The shaft you are to design links the two planetary stages of a robot joint: the first stage's carrier drives it, and it drives the second stage's planets. Measure forward from the rear face of the second stage's ring gear.

Three bronze planets, 24 teeth, module 0.5, 20°, turn 12 mm from the axis, at 0.05 to 5.05 mm. A 6 x 13 x 5 ball bearing lies at 5.8 to 10.8 mm; its inner ring is 8.2 mm across, and a circlip must hold the shaft in it from the front. The joint's face is at 12.3 mm. The shaft goes in from the rear through a 14 mm hole.

The first carrier's hub, 10.6 mm across, reaches from -4.1 to 0 mm. It will be bored to suit you, but must run true to the bearing, since it carries fine-toothed planets. Behind it another shaft ends at -4.3 mm. Torque at stall is 2.0 N m. Quantity: 1,500 a year.

Running true and passing torque are given to separate features. A register of 8.52 mm, ground in one holding with the bearing journal, centres the carrier with a light press. Behind it a hexagon, 6.9 mm across flats, keys it. The hexagon is 0.1 mm under its 7 mm hole, so it cannot pull the carrier off centre.

That grinding is done between centres, because register and journal lie on either side of the 13 mm teeth. A plain rear end would give a centre no seat, and a 0.1 mm edge break on the 3 mm hole in the front end hardly any. So both ends have a 60° centre: 2 mm across at the rear, with a 1 mm pilot hole that keeps the point free, and 3.6 mm at the front, which leaves 1 mm of end face around it.

The planets' size and centre distance call for 24 teeth. They are hobbed 5.1 mm long, and their 13 mm tips pass the 14 mm hole. The steel is 16MnCr5, case-hardened on teeth and journal, because each sun tooth meets three planets. Torque is no concern: even if the hexagon passes it all, the stress there is 2,000 / (0.188 x 6.9³) = 32 MPa.

A 7.6 mm collar rests on the bearing's inner ring only. The journal is 6.005 mm, and a 5.7 mm groove just past the bearing takes the circlip. The shaft ends 0.1 mm below the joint's face.

The part in CadQuery (millimetres):

```python
"""Sun shaft, drawn upward from its rear end, which lies 4 mm behind the brief's datum. The register is ground with the journal, and centres the input carrier; the hexagon keys it, with play so that it does not pull it off centre."""

import math
import cadquery as cq

FOOT_H = 3.5
RIM_H = 2.8
SLEEVE_H = 31.7
FRONT_H = 1.8
FLANGE_PROUD = 0.5
EDGE, LEAD = 0.2, 0.3  # edge break; lead-in
PRESS = 0.02
SMALL_PRESS = 0.005
LOOSE = 0.1  # holes that must not locate
CENTRE = dict(bore=6, od=13, width=5, inner=8.2, outer=11.3, ball=2.2, balls=8, play=0.012)  # 686-ZZ
SUN_CLIP = dict(groove=5.7, slot=0.8, t=0.7, lug=2.7, back=1.3, hole=1.2, wide=2.4, gap=0.8)  # DIN 471 6 x 0.7
PRESSURE_ANGLE = 20
OUT_MODULE = 0.5
OUT_SUN = 24
OUT_RING_H = 5.1
MAIN_SEAT_H = 3.5
SHOULDER_H = 1.4
CENTRE_SUNK = 1.5
SUN_END_SUNK, SUN_HOLE_D, SUN_HOLE_H, SUN_COLLAR_D = 0.1, 3, 7, 7.6
HEX_AF, HEX_D, HEX_H = 7, 7.9, 1.5
REAR_CENTRE_D, REAR_PILOT_D, REAR_PILOT_H, FRONT_CENTRE_D, POINT_ANGLE = 2, 1, 2.5, 3.6, 60  # the shaft is ground between centres
SUN_SEAT_H, REGISTER_D, REGISTER_RELIEF_D, REGISTER_RELIEF_H = 4, 8.5, 8.2, 0.5  # the carrier's seat: the hexagon, and a register above it
Z_SEAM = FOOT_H + RIM_H
Z_FRONT = Z_SEAM + SLEEVE_H
Z_FACE = Z_FRONT + FRONT_H + FLANGE_PROUD
Z_MAIN = Z_FRONT - MAIN_SEAT_H
Z_CENTRE = Z_FACE - CENTRE_SUNK - CENTRE["width"]
Z_SHOULDER = Z_MAIN - SHOULDER_H
Z_OUT_RING = Z_SHOULDER - OUT_RING_H
Z_SUN = Z_OUT_RING - SUN_SEAT_H
SUN_H, SUN_JOURNAL_Z = Z_FACE - SUN_END_SUNK - Z_SUN, Z_CENTRE - Z_SUN


def polar(r, angle):
    return r * math.cos(math.radians(angle)), r * math.sin(math.radians(angle))


def spaced(count, start=0):
    return [start + k * 360 / count for k in range(count)]


def tooth_flanks(module, teeth):
    """For each involute tooth: rising flank, middle of the tip, falling flank, middle of the next gap.
    The bottom clearance of 0.25 modules is rounded."""
    alpha = math.radians(PRESSURE_ANGLE)
    pitch_r = module * teeth / 2
    base_r = pitch_r * math.cos(alpha)
    low, high = pitch_r - module, pitch_r + module
    root = low - module / 4
    thick = module * math.pi / 2

    def half_angle(r):
        roll = math.acos(min(base_r / r, 1))
        return math.degrees(thick / (2 * pitch_r) + math.tan(alpha) - alpha - math.tan(roll) + roll)

    radii = [low + (high - low) * k / 4 for k in range(5)]
    return [([polar(r, a - half_angle(r)) for r in radii], polar(high, a), [polar(r, a + half_angle(r)) for r in radii[::-1]], polar(root, a + 180 / teeth))
            for a in spaced(teeth)]


def gear_outline(flanks, z):
    outline = cq.Workplane("XY", origin=(0, 0, z)).moveTo(*flanks[0][0][0])
    for (rise, tip, fall, root), following in zip(flanks, flanks[1:] + flanks[:1]):
        outline = (
            outline.spline(rise[1:], includeCurrent=True)
            .threePointArc(tip, fall[0])
            .spline(fall[1:], includeCurrent=True)
            .threePointArc(root, following[0][0])
        )
    return outline.close()


teeth = gear_outline(tooth_flanks(OUT_MODULE, OUT_SUN), SUN_SEAT_H).extrude(OUT_RING_H)
journal_d, register_d = CENTRE["bore"] + SMALL_PRESS, REGISTER_D + PRESS

hexagon = (
    cq.Workplane("XY")
    .circle(HEX_D / 2)
    .extrude(HEX_H)
    .faces("<Z")
    .edges()
    .chamfer(LEAD)
    .intersect(cq.Workplane("XY").polygon(6, (HEX_AF - LOOSE) / math.cos(math.pi / 6)).extrude(HEX_H))
)

# register and its grinding relief
register = (
    cq.Workplane("XY", origin=(0, 0, HEX_H))
    .circle(register_d / 2)
    .extrude(SUN_SEAT_H - REGISTER_RELIEF_H - HEX_H)
    .faces("<Z")
    .edges()
    .chamfer(EDGE)
    .faces(">Z")
    .workplane()
    .circle(REGISTER_RELIEF_D / 2)
    .extrude(REGISTER_RELIEF_H)
)

# collar, then the journal between its grinding relief and the circlip groove
journal = (
    cq.Workplane("XY", origin=(0, 0, SUN_SEAT_H + OUT_RING_H))
    .circle(SUN_COLLAR_D / 2)
    .extrude(SUN_JOURNAL_Z - SUN_SEAT_H - OUT_RING_H)
    .faces(">Z")
    .workplane()
    .circle(SUN_CLIP["groove"] / 2)
    .extrude(SUN_CLIP["slot"])
    .faces(">Z")
    .workplane()
    .circle(journal_d / 2)
    .extrude(CENTRE["width"] - SUN_CLIP["slot"])
    .faces(">Z")
    .workplane()
    .circle(SUN_CLIP["groove"] / 2)
    .extrude(SUN_CLIP["slot"])
    .faces(">Z")
    .workplane()
    .circle(journal_d / 2)
    .extrude(SUN_H - SUN_JOURNAL_Z - CENTRE["width"] - SUN_CLIP["slot"])
    .faces(">Z")
    .edges()
    .chamfer(EDGE)
)

result = (
    hexagon.union(register)
    .union(teeth)
    .union(journal)
    .faces(">Z")
    .workplane(origin=(0, 0, SUN_H))
    .cskHole(SUN_HOLE_D, FRONT_CENTRE_D, POINT_ANGLE, depth=SUN_HOLE_H)
    .faces("<Z")
    .workplane(origin=(0, 0, 0))
    .cskHole(REAR_PILOT_D, REAR_CENTRE_D, POINT_ANGLE, depth=REAR_PILOT_H)
)
```
